An over-travel switch has to sit beside a sliding plate, above the rim of an oil-catching steel wall. Design what holds it there.

Measure from the wall's outer face and its top edge.
- The wall has four M4 threads, 21 and 39 mm below the edge and 32 mm apart along it. Bought spacers, 8 mm across and 10 mm long, go on the screws.
- Rubber trim covers the edge, 3 mm upwards and 3 mm outwards.
- The switch weighs 140 g, with a base of 28 x 100 mm that must lie 15 mm above the edge. Its two upright M4 screws are 32 mm apart, 6 mm inboard of the wall's face. Their lock nuts, 5 mm high, go underneath.
- The plate's underside passes 19.4 mm above the edge, and its side is 16.8 mm inboard.

The roller's 0.5 mm gap to the plate is set on assembly and needs 1.5 mm of adjustment either way. Expect oil drips and vibration. Quantity: 20 a year.

The switch must stand over a rim that cannot be drilled from above, so the bracket is an angle: an upright outside the wall and a shelf reaching in over the trim. It is laser-cut from 4 mm S235 and bent once, with a 4 mm inner radius, then tumbled and painted black.

On the 10 mm spacers the upright clears the trim by 7 mm. The shelf's underside is 8 mm above the trim, which leaves room for the 5 mm lock nuts. Its top is 4.4 mm below the moving plate, so the two cannot meet.

Two slots in the shelf, 4.5 mm wide and 3 mm between end centres, let the switch move 1.5 mm towards or away from the plate. The gap is therefore set at the shelf, and the upright needs only plain 4.5 mm holes. These are in two rows 18 mm apart, so the bracket cannot tip on its screws. The upright and shelf are 56 mm wide.

The part in FreeCAD (millimetres):

```python
"""Switch bracket. X runs inboard, Y up and Z along the wall.

The origin is 12 mm outside the wall's outer face and 15 mm above its top edge:
in the middle of the upright's thickness, level with the shelf's top, at mid-width.
"""

import FreeCAD as App
import Part
from FreeCAD import Vector
import math

BRACKET_W, BRACKET_T, BRACKET_H, BRACKET_SHELF, BRACKET_PITCH = 56, 4, 64, 26, 32
BRACKET_SCREW_DROPS = (36, 54)
SHELF_SCREW_X = 18
SHELF_SETTING = 3
CLEAR = {4: 4.5, 5: 5.5, 6: 6.6, 8: 9, 10: 11, 12: 13.5}


def row(pitch, count=2):
    return [(k - (count - 1) / 2) * pitch for k in range(count)]


def bent_strip(height, shelf, radius, thickness, width, start=0):
    """Sheet bent to an L in XY, with one inner radius; its width runs up from z = start."""
    left, right = -thickness / 2, thickness / 2
    outer = radius + thickness
    cx, cy = right + radius, -outer
    d = math.sqrt(0.5)

    p1 = Vector(left, -height, start)
    p2 = Vector(left, cy, start)
    p3 = Vector(cx, 0, start)
    p4 = Vector(shelf, 0, start)
    p5 = Vector(shelf, -thickness, start)
    p6 = Vector(cx, -thickness, start)
    p7 = Vector(right, cy, start)
    p8 = Vector(right, -height, start)
    outer_mid = Vector(cx - outer * d, cy + outer * d, start)
    inner_mid = Vector(cx - radius * d, cy + radius * d, start)

    profile = Part.Wire([
        Part.LineSegment(p1, p2).toShape(),
        Part.Arc(p2, outer_mid, p3).toShape(),
        Part.LineSegment(p3, p4).toShape(),
        Part.LineSegment(p4, p5).toShape(),
        Part.LineSegment(p5, p6).toShape(),
        Part.Arc(p6, inner_mid, p7).toShape(),
        Part.LineSegment(p7, p8).toShape(),
        Part.LineSegment(p8, p1).toShape(),
    ])
    return Part.Face(profile).extrude(Vector(0, 0, width))


def shelf_slot(x, z, pitch, diameter, depth):
    """Slot along X, cut down from the top of the shelf."""
    r = diameter / 2
    x1, x2 = x - pitch / 2, x + pitch / 2
    a, b = Vector(x1, 0, z - r), Vector(x2, 0, z - r)
    c, d = Vector(x2, 0, z + r), Vector(x1, 0, z + r)
    profile = Part.Wire([
        Part.LineSegment(a, b).toShape(),
        Part.Arc(b, Vector(x2 + r, 0, z), c).toShape(),
        Part.LineSegment(c, d).toShape(),
        Part.Arc(d, Vector(x1 - r, 0, z), a).toShape(),
    ])
    return Part.Face(profile).extrude(Vector(0, -depth, 0))


bracket = bent_strip(BRACKET_H, BRACKET_SHELF, BRACKET_T, BRACKET_T, BRACKET_W, -BRACKET_W / 2)

holes = [
    Part.makeCylinder(CLEAR[4] / 2, 2 * BRACKET_T, Vector(-BRACKET_T, -drop, z), Vector(1, 0, 0))
    for drop in BRACKET_SCREW_DROPS
    for z in row(BRACKET_PITCH)
]
slots = [
    shelf_slot(SHELF_SCREW_X, z, SHELF_SETTING, CLEAR[4], BRACKET_T)
    for z in row(BRACKET_PITCH)
]
for tool in holes + slots:
    bracket = bracket.cut(tool)

result = bracket
Part.show(result)
```
